Design the cover that keeps coolant off the encoder at the back of a servo motor. It also carries the signal connector. Measure from the housing's rear seat, which is 144 mm across.

A ring on the housing, 112.92 mm outside and 6.5 mm long, carries a 2 mm O-ring in a groove 109.8 mm across. Four M4 threads lie on a 132 mm circle at 45°. The encoder's spring plate is 108 mm across at 6.5 mm, and its plug ends 38 mm back, 18 mm from the centre on the side away from the connector.

The connector faces sideways. It has a 28 mm square flange that seals on a 1 mm flat gasket, four M3 screws on a 22.6 mm square, and a 19.8 mm body reaching 9 mm inward. A 5 mm cable must lie in a loop, so that the cover comes off before the plug is pulled.

Keep within 120 mm of length and 90 mm of the centre. IP65; 3,000 a year.

A closed cup with a flange and a side pad suits die casting in A380, and 3,000 a year can carry the die. It parts at the mouth, and 1° of draft inside and out lets it release. Walls are about 4 mm and the end 3.5 mm.

The mouth is bored to 113 mm for 8 mm. That centres it on the ring with 0.08 mm of play and squeezes the O-ring from 2 to 1.6 mm. The 5 mm flange takes the four M4 screws outside the seal.

The connector sits 50 mm from the seat, farther back than the encoder's plug, so its cable has room to run inward. A flat pad 62 mm from the centre thickens the wall there, and the M3 holes stay blind and cannot leak. The 76 mm length leaves room for the cable's loop.

The part in build123d (millimetres):

```python
"""Encoder cover."""

import math
from build123d import *

PITCH = {2.5: 0.45, 3: 0.5, 4: 0.7, 5: 0.8, 6: 1, 8: 1.25}  # ISO coarse threads
CLEAR = {2.5: 2.7, 3: 3.4, 4: 4.5, 5: 5.5, 6: 6.6, 8: 9}  # clearance holes
DRILL_POINT = 140
LEAD_IN = 0.5
DRAFT = 1
COVER_SEAT_D = 144
RING_D = 113
COVER_L = 76
COVER_D = 120
COVER_EDGE = 6
COVER_FLANGE_T = 5
COVER_PCD = 132
COVER_END_T = 3.5
COVER_CORE_D = 112
COVER_BORE_L = 8
SOCKET_Z, SOCKET_PAD_W, SOCKET_PAD_Y, SOCKET_PAD_L, SOCKET_THREAD = 50, 32, 62, 67, 5  # the tapped holes stay blind
SOCKET_HOLES = 22.6
SOCKET_HOLE_D = 20
SOCKET_TAIL = 9


def polar(radius, angle):
    return radius * math.cos(math.radians(angle)), radius * math.sin(math.radians(angle))


def circle_of(pcd, start, count=4):
    return [polar(pcd / 2, start + 360 * k / count) for k in range(count)]


def grid_of(length, width):
    return [(a * length / 2, b * width / 2) for a, b in ((1, 1), (-1, 1), (-1, -1), (1, -1))]


def slope(height, angle=DRAFT):
    return height * math.tan(math.radians(angle))


def half_section(points):
    """The half section of a round piece, from (diameter, z) or (diameter, z, corner radius)."""
    with BuildSketch(Plane.XZ) as section:
        Polygon(*[(p[0] / 2, p[1]) for p in points], align=None)
        for d, z, radius in (p for p in points if len(p) == 3):
            fillet(section.vertices().sort_by_distance((d / 2, z, 0))[0], radius)
    return section.sketch


def tap_drill(size):
    return round(size - PITCH[size] + 0.001, 1 if size > 2.5 else 2)


def drill_depth(size, thread):
    """Full diameter of the tap drill: one and a half pitches past the thread."""
    return round(thread + 1.5 * PITCH[size] + 0.1, 1)


def drill_tip(d):
    return d / 2 / math.tan(math.radians(DRILL_POINT / 2))


def tapped_hole(size, thread):
    """A blind tapped hole, from z = 0 downward."""
    core, deep = tap_drill(size), drill_depth(size, thread)
    with BuildPart() as hole:
        revolve(half_section([(0, 0), (size, 0), (size, -thread), (core, -thread), (core, -deep), (0, -deep - drill_tip(core))]), Axis.Z)
    return hole.part


COVER_HOLES = circle_of(COVER_PCD, 45)
SOCKET_HOLES_AT = grid_of(SOCKET_HOLES, SOCKET_HOLES)
COVER_BORE = [(RING_D + 2 * LEAD_IN, 0), (RING_D, 2 * LEAD_IN), (RING_D, COVER_BORE_L), (COVER_CORE_D - 1, COVER_BORE_L + 1)]


def cover_casting(stock=0.0):
    """A cup with a flange and a pad for the signal socket; the die parts at its mouth."""
    inner_end = COVER_L - COVER_END_T
    with BuildPart() as casting:
        revolve(half_section([(0, -stock), (COVER_SEAT_D + 3 * stock, -stock), (COVER_SEAT_D + 2 * stock, COVER_FLANGE_T),
                              (COVER_D, COVER_FLANGE_T, 1.5), (COVER_D - 2 * slope(COVER_L - COVER_FLANGE_T), COVER_L, COVER_EDGE), (0, COVER_L)]), Axis.Z)
        with BuildSketch(Plane.XY.offset(COVER_FLANGE_T - 1)):
            with Locations((SOCKET_PAD_Y + 1.5 - 10, 0)):
                RectangleRounded(20, SOCKET_PAD_W + 2 * slope(SOCKET_PAD_L), 2.5)
        extrude(amount=SOCKET_PAD_L - COVER_FLANGE_T + 1, taper=DRAFT)
        revolve(half_section([(0, -stock), (COVER_CORE_D + 2 * slope(stock), -stock), (COVER_CORE_D - 2 * slope(inner_end), inner_end, COVER_EDGE - COVER_END_T), (0, inner_end)]),
                Axis.Z, mode=Mode.SUBTRACT)
    return casting.part


side = Plane((SOCKET_PAD_Y, 0, SOCKET_Z), x_dir=(0, 1, 0), z_dir=(1, 0, 0))
with BuildPart() as cover:
    add(cover_casting())
    revolve(half_section([(0, 0), *COVER_BORE, (0, COVER_BORE_L + 1)]), Axis.Z, mode=Mode.SUBTRACT)
    with Locations(*COVER_HOLES):
        Hole(CLEAR[4] / 2)
    with BuildSketch(side):
        Rectangle(2 * SOCKET_PAD_W, 2 * (SOCKET_PAD_L - SOCKET_Z) + 2)
    extrude(amount=3, mode=Mode.SUBTRACT)
    with BuildSketch(side):
        Circle(SOCKET_HOLE_D / 2)
    extrude(amount=-SOCKET_TAIL - 3, mode=Mode.SUBTRACT)
    with Locations(side), Locations(*SOCKET_HOLES_AT):
        add(tapped_hole(3, SOCKET_THREAD), mode=Mode.SUBTRACT)

result = cover.part
```
